A centrifuge lid consists of a steel tray below, 20 mm of foam on it and a plastic skin above. A sight hole runs through all three. We need the inner pane, which closes the cold chamber and keeps its damp air, and loose foam, out of the line of sight.

Datum is the tray's underside. The tray is 2 mm thick with a 22 mm hole; the foam's hole is 24 mm. The outer window's spigot comes down to 35 mm above the datum. Below, the rotor's button spins 16 mm under the tray.

At speed the air presses upward with about 2 kPa. The chamber runs from −10 to +40 °C, and gets wiped with water and 70% ethanol. The view should be at least 15 mm wide. One per machine, 3,000 a year.

One moulding can be both pane and lining: a flat disc that closes the hole from below, with a tube on it that runs up through tray and foam. Polycarbonate keeps clear and tough at −10 °C, and a polished tool gives the optical faces.

The disc is 34 mm across and 2 mm thick. It has a 6 mm wide ring to glue against the tray, and the 2 kPa of air, about 2 N, presses it on to that joint. It leaves 14 mm to the rotor's button.

The tube starts at 21.8 mm outside, a close fit in the tray's hole, and is 34 mm high, so it ends 1 mm short of the outer window. Such a long core needs draft: each face leans 0.4 mm over its height, about 0.7°. The wall goes from 2.3 mm at the disc to 1.5 mm at the top. The narrowest view is 17.2 mm.

CAD program (OpenSCAD, mm):

```openscad
// Lower window.

$fn = 96;

TOP = 360;
SIGHT_D = 22;
LINER_Z = 319;

r = SIGHT_D / 2 - 0.1;
h = TOP - LINER_Z - 7;

rotate_extrude()
    polygon([
        [0, -2], [17, -2], [17, 0], [r, 0],
        [r - 0.4, h], [r - 1.9, h], [r - 2.3, 0], [0, 0]
    ]);
```
